- Softens heel strike in an artificial foot, between a steel heel spring and the rubber shell's sole.
- Datum: floor under the shin tube; x to the heel, z up.
- The spring's underside rises from z = 13.1 at x = 24 to 15.9 at x = 64. There it narrows from 20 to 13 mm.
- The sole's inside lies 3 to 4 above the floor and curves up behind x = 50. It has drain holes of 4 mm at x = 18 and 66, which must stay open.
- Heel strike: up to 1,471 N, thousands of times a day, sometimes wet.
- The shell is pulled over it at assembly.
- 600 a year.

A block of foam fills this wedge-shaped room. It is cut from sheet, which needs no mould for 600 pieces, and glued to the spring, so it stays put while the shell is pulled on. Microcellular polyurethane suits the many load cycles. It must be a polyether grade, since polyester ones break down in the wet.

It runs from x = 24 to 64, between the two drains. The top follows the spring's slope, so the block is 8.6 thick in front and 11.4 at the rear. Its flat underside, at z = 4.5, stays just off the sole until the heel is loaded. The lower edges are rounded, by 3 in front and 5 behind, where the sole curves up.

At 25 mm it is wider than the spring, which spreads the load on the sole. Under the spring itself about 40 × 17 mm carry, so heel strike presses with 1,471 / 680 = 2.2 MPa. That is a lot for foam, and its lasting set must be tested.

The model, in build123d:

```python
"""Heel cushion, lying on its side: the foot's z, the height over the floor, is y here, and z runs across the foot's width."""

import math
from build123d import *

def sin(degrees):
    return math.sin(math.radians(degrees))


def cos(degrees):
    return math.cos(math.radians(degrees))


def tan(degrees):
    return math.tan(math.radians(degrees))


KEEL_X = 21
KEEL_T = 8
KEEL_R = 66
KEEL_BEND_Z = 88.5
KEEL_BEND = 86
KEEL_CENTRE = (KEEL_X - KEEL_R, KEEL_BEND_Z)
SOLE_PLANE = Plane((KEEL_CENTRE[0] + (KEEL_R + KEEL_T) * cos(KEEL_BEND), 0, KEEL_BEND_Z - (KEEL_R + KEEL_T) * sin(KEEL_BEND)),
                   x_dir=(sin(KEEL_BEND), 0, cos(KEEL_BEND)), z_dir=(-cos(KEEL_BEND), 0, sin(KEEL_BEND)))
HEEL_T = 6
CUSHION_W = 25
CUSHION_X = (24, 64)
CUSHION_Z = 4.5


def outline(points, radii=None):
    """A face through the points. A third number bends the way to its point into an arc, positive clockwise; radii rounds corners by their index."""
    with BuildSketch() as sketch:
        with BuildLine():
            for a, b in zip([points[-1], *points], points):
                RadiusArc(a[:2], b[:2], b[2]) if len(b) > 2 else Line(a[:2], b)
        make_face()
        for index, radius in (radii or {}).items():
            fillet(sketch.vertices().sort_by_distance((*points[index][:2], 0))[0], radius)
    return sketch.sketch


def on_heel_spring(x, depth):
    """The point at that x, so far under the heel spring's upper face."""
    return (x, SOLE_PLANE.origin.Z + (x - SOLE_PLANE.origin.X) / tan(KEEL_BEND) - depth / sin(KEEL_BEND))


def cushion_outline():
    """Between the heel spring and the shell's sole, as (x, z)."""
    return outline([*[(x, CUSHION_Z) for x in CUSHION_X], *[on_heel_spring(x, HEEL_T) for x in CUSHION_X[::-1]]], {0: 3, 1: 5})


with BuildPart() as cushion:
    extrude(cushion_outline(), CUSHION_W, dir=(0, 0, 1))

result = cushion.part
```
